The front wall of a robot's body carries the switches and holds the outer panel, deck and side covers. Measure x from the middle, positive to the right as seen from the front, z from the floor, depth back from the wall's front face.

- Floor sheet top z=73, deck underside z=270; side covers' flanges at x=±149.
- Stop button (-44,178), selector (0,178), sockets (49,220) and (49,175): standard 22.3 mm holes. The button may be slapped with 100 N.
- Outer panel: M6 threads at (-84,256), (-84,126), (84,256); cable coupler: M4 thread at (92,100).
- Floor screws, M5 from below: x=0,±92, depth 22.
- Deck screws, M5 from above: x=±78, depth 25.
- Covers' 4 mm pegs: depth 13, z=100 and 245, entering sideways.
- M12 cable gland through the bottom: x=118, depth 20.
- 40 a year.

Screws arrive from below and above, and pegs from both sides, so the wall needs a flange on all four edges. Folding them from one sheet of 2 mm 5052 gives a shallow tray, 298 wide and 197 high, with no welding.

The top and bottom lips are 34 mm deep, enough to take the screws at 22 and 25 mm and the 12.3 mm gland hole. The side flanges are 22 mm deep, with 5 mm holes for the 4 mm pegs. At the corners the flanges stop 5.5 mm short, so that no bend runs into another.

The flanges also stiffen the face against a slap on the button. If only 100 mm of metal, counted beside the holes, took the 100 N over the full 197 mm height, it would see 74 MPa.

Threads come from press-in nuts, as 2 mm of aluminium is too thin to tap for screws that are undone at every service.

The part in FreeCAD (millimetres):

```python
"""Front bulkhead. Its web shows as the floor of the switch recess.
y = 0 is the web's front face, with depth along +y; z = 0 is the floor sheet's top, 73 over the floor."""

import math

import FreeCAD as App
import Part
from FreeCAD import Vector

CLEAR = {3: 3.4, 4: 4.5, 5: 5.5, 6: 6.6, 8: 9, 10: 11, 12: 12.3, 16: 16.5}
CLINCH = {4: (5.4, 7.9, 2), 5: (6.4, 8.7, 2), 6: (8.7, 11, 4)}  # shank, body, height
RELIEF = 1.5  # room left past the bends at each corner
BASE_L = 690
DECK_Z = 274
DECK_T = 4
SHELL_TOP = DECK_Z - DECK_T
SEAM_X = 149
COVER_PEG_Y, COVER_PEG_Z, PEG_HOLE = 329, (100, 245), 5
PANEL_T = 3
PANEL_SCREW_Z = (256, 126)
FRONT_SCREWS = [(x, z) for x in (-84, 84) for z in PANEL_SCREW_Z][:3]  # the network coupler's screw holds the fourth corner
SWITCH_HOLE = 22.3  # IEC 60947-5-1
STOP_AT, SELECTOR_AT, SOCKETS_AT = (-44, 178), (0, 178), [(49, 220), (49, 175)]
PANEL_PARTS = [STOP_AT, SELECTOR_AT, *SOCKETS_AT]
DECK_END_X = 78
DECK_END_Y = 317
PAN_T = 3
WING_Z = 70
WING_TOP = WING_Z + PAN_T
GLAND_AT = (118, -322)
GLAND_D = 12
BULKHEAD_T, BULKHEAD_SIDE, BULKHEAD_LIP = 2, 22, 34
BULKHEAD_Y = BASE_L / 2 - PANEL_T
BULKHEAD_H, BULKHEAD_CORNER = SHELL_TOP - WING_TOP, 2 * BULKHEAD_T + RELIEF
BULKHEAD_SCREW_X, BULKHEAD_SCREW_Y = (-92, 0, 92), 320
COUPLER_SCREW_AT = (92, 100)


def pair(x, y=0):
    return [(-x, y), (x, y)]


def rounded(points, r):
    """Edges along points, with each square corner rounded to r."""
    edges = []
    start = points[0]
    for before, p, after in zip(points, points[1:], points[2:]):
        a = (before - p).normalize() * r
        b = (after - p).normalize() * r
        middle = p + (a + b) * (1 - math.sqrt(0.5))
        edges.append(Part.LineSegment(start, p + a).toShape())
        edges.append(Part.Arc(p + a, middle, p + b).toShape())
        start = p + b
    edges.append(Part.LineSegment(start, points[-1]).toShape())
    return edges


def folded(line, t):
    """Section of a folded sheet. line is its outer face, with square corners that turn left; the metal lies to its left. Inside radii are t."""
    points = [Vector(x, y, 0) for x, y in line]
    ways = [(b - a).normalize() for a, b in zip(points, points[1:])]
    lefts = [Vector(-w.y, w.x, 0) * t for w in ways]
    other = [points[0] + lefts[0], *(p + a + b for p, a, b in zip(points[1:], lefts, lefts[1:])), points[-1] + lefts[-1]]
    edges = rounded(points, 2 * t)
    edges.append(Part.LineSegment(points[-1], other[-1]).toShape())
    edges.extend(rounded(other[::-1], t))
    edges.append(Part.LineSegment(other[0], points[0]).toShape())
    return Part.Face(Part.Wire(edges))


def channel(width, height):
    """Line of a U that stands on y = 0; width and height are outside."""
    return [(-width / 2, height), (-width / 2, 0), (width / 2, 0), (width / 2, height)]


GLAND_HOLES = [(GLAND_AT[0], BULKHEAD_Y + GLAND_AT[1])]
BULKHEAD_PLAN = channel(2 * SEAM_X, BULKHEAD_SIDE)
BULKHEAD_SECTION = [(BULKHEAD_LIP, BULKHEAD_H), (0, BULKHEAD_H), (0, 0), (BULKHEAD_LIP, 0)]


def front_openings(t):
    """Seen from outside; the points' second number is the height over the floor."""
    openings = []
    for d, points in ((SWITCH_HOLE, PANEL_PARTS), (CLINCH[6][0], FRONT_SCREWS), (CLINCH[4][0], [COUPLER_SCREW_AT])):
        for x, z in points:
            openings.append(Part.makeCylinder(d / 2, t, Vector(x, 0, z - WING_TOP), Vector(0, 1, 0)))
    return openings


t, corner = BULKHEAD_T, BULKHEAD_CORNER

sides = folded(BULKHEAD_PLAN, t).extrude(Vector(0, 0, BULKHEAD_H - 2 * corner))
sides.translate(Vector(0, 0, corner))

# x of the section runs along y, and its y along z
lips = folded(BULKHEAD_SECTION, t).extrude(Vector(0, 0, 2 * (SEAM_X - corner)))
lips.Placement = App.Placement(Vector(corner - SEAM_X, 0, 0), App.Rotation(Vector(1, 1, 1), 120))

bulkhead = sides.fuse(lips).removeSplitter()

holes = front_openings(t)
for z in COVER_PEG_Z:
    holes.append(Part.makeCylinder(PEG_HOLE / 2, 2 * SEAM_X, Vector(-SEAM_X, BULKHEAD_Y - COVER_PEG_Y, z - WING_TOP), Vector(1, 0, 0)))
for x in BULKHEAD_SCREW_X:
    holes.append(Part.makeCylinder(CLINCH[5][0] / 2, t, Vector(x, BULKHEAD_Y - BULKHEAD_SCREW_Y, 0)))
for x, y in pair(DECK_END_X, BULKHEAD_Y - DECK_END_Y):
    holes.append(Part.makeCylinder(CLINCH[5][0] / 2, t, Vector(x, y, BULKHEAD_H - t)))
for x, y in GLAND_HOLES:
    holes.append(Part.makeCylinder(CLEAR[GLAND_D] / 2, t, Vector(x, y, 0)))

result = bulkhead.cut(holes)
Part.show(result)
```
